- Holds one end of a road-wheel axle on a toy tank, beyond the edge of its side rail.
- Datum: a row of 2.2 mm holes in the rail's flat outer face, 5 mm pitch; the axle stands midway between two holes.
- Axle: 2 mm steel wire, turning at up to 36 rpm, 10.0 from the row when loaded. The track's tension and the tank's weight both push it toward the row.
- A neighbouring shaft leaves the rail 12.5 along from the axle, with a 4.4 mm collar that must stay free.
- The wheel's inner face runs 9.5 from the rail's face.
- Load: 36 N on the axle in a drop, toward the row.
- All four axle ends must sit at one height, or the tank rocks.
- 80,000 a year, dry rooms.

All loads lie in the plane of the rail's face, so a flat plate will do. Stamped from 0.8 mm DC01 and nickelled against rust, it sees 36 / (2 × 0.8) = 23 MPa under the axle.

It is a T. The ears carry four holes on the rail's pitch, and M2 screws in the outer two, 15 mm apart, stop it from turning. The ears end 10 mm from the middle, which leaves 0.3 mm to the neighbouring collar. The arm narrows from 10 mm to a round end of 2.6 mm radius, with at least 1.5 mm of steel round the slot.

The axle runs in a slot 2.2 mm wide and 3.3 mm long. Track and weight seat it at the inner end, so that end sets the height. A compound die cuts holes, slot and outline in one stroke, and the distance from holes to seat repeats from piece to piece.

The M2 screws have 0.1 mm of play each way in the bracket's holes and as much in the rail's, so two brackets could sit 0.4 mm apart in height. Each bracket is therefore pushed toward the row, as the load pushes it, while its screws are tightened. Beside the collar the push must be straight: along the row, 0.2 mm of this play and 0.1 mm in the collar's shaft would use up the 0.3 mm between them. Pushed straight toward the row, the round holes centre the bracket sideways on its screws, and 0.3 - 0.1 = 0.2 mm stays free. A push away from the collar as well would make the bracket ride up round the screws, by 0.06 mm at 45 degrees, and the axle ends would no longer be level.

The slot makes up for both plays: the axle rests 0.1 mm inside the centre of the slot's end, and the screws' play takes 0.2 mm. With that centre 10 mm from the row, the axle would stand at 10 - 0.1 - 0.2 = 9.7 mm, 0.3 mm too near. The centre therefore lies at 10.3 mm, and the arm's end goes out with it, so the axle stands 10.3 - 0.1 - 0.2 = 10.0 mm from the row.

CAD program (build123d, mm):

```python
"""Axle bracket. A flat T: four holes on the rail's grid, and a slot for the road axle in its arm."""

from math import acos, atan2, cos, hypot, sin
from build123d import *

GRID = 5
PLAY = 0.1
RUN_D = 2.2
BOLT_D = 2.2  # clearance for M2
ROAD_Z = 10 + 3 * PLAY  # the slot's inner end; play in slot, bracket and rail brings the loaded axle to 10
BRACKET_T = 0.8
EAR_PITCH, EAR_R = 3 * GRID, 2.5
ARM_W, ARM_R, ARM_FILLET = 10, 2.6, 1.5
SLOT_RISE = 1.1


def polar(radius, angle):
    return radius * cos(angle), radius * sin(angle)


top = ROAD_Z + SLOT_RISE
lean = acos(ARM_R / hypot(ARM_W / 2, top - EAR_R)) - atan2(top - EAR_R, ARM_W / 2)
x, y = polar(ARM_R, lean)
with BuildPart() as bracket:
    with BuildSketch() as outline:
        with BuildLine():
            for side in (-1, 1):
                ear = side * EAR_PITCH / 2
                ThreePointArc((ear, -EAR_R), (ear + side * EAR_R, 0), (ear, EAR_R))
                Polyline((ear, EAR_R), (side * ARM_W / 2, EAR_R), (side * x, top + y))
            ThreePointArc((x, top + y), (0, top + ARM_R), (-x, top + y))
            Line((-EAR_PITCH / 2, -EAR_R), (EAR_PITCH / 2, -EAR_R))
        make_face()
        fillet(outline.vertices().filter_by(lambda v: abs(abs(v.X) - ARM_W / 2) < PLAY), ARM_FILLET)
        with GridLocations(GRID, 0, 4, 1):
            Circle(BOLT_D / 2, mode=Mode.SUBTRACT)
        with Locations((0, ROAD_Z + SLOT_RISE / 2)):
            SlotCenterToCenter(SLOT_RISE, RUN_D, rotation=90, mode=Mode.SUBTRACT)
    extrude(amount=BRACKET_T)

result = bracket.part
```
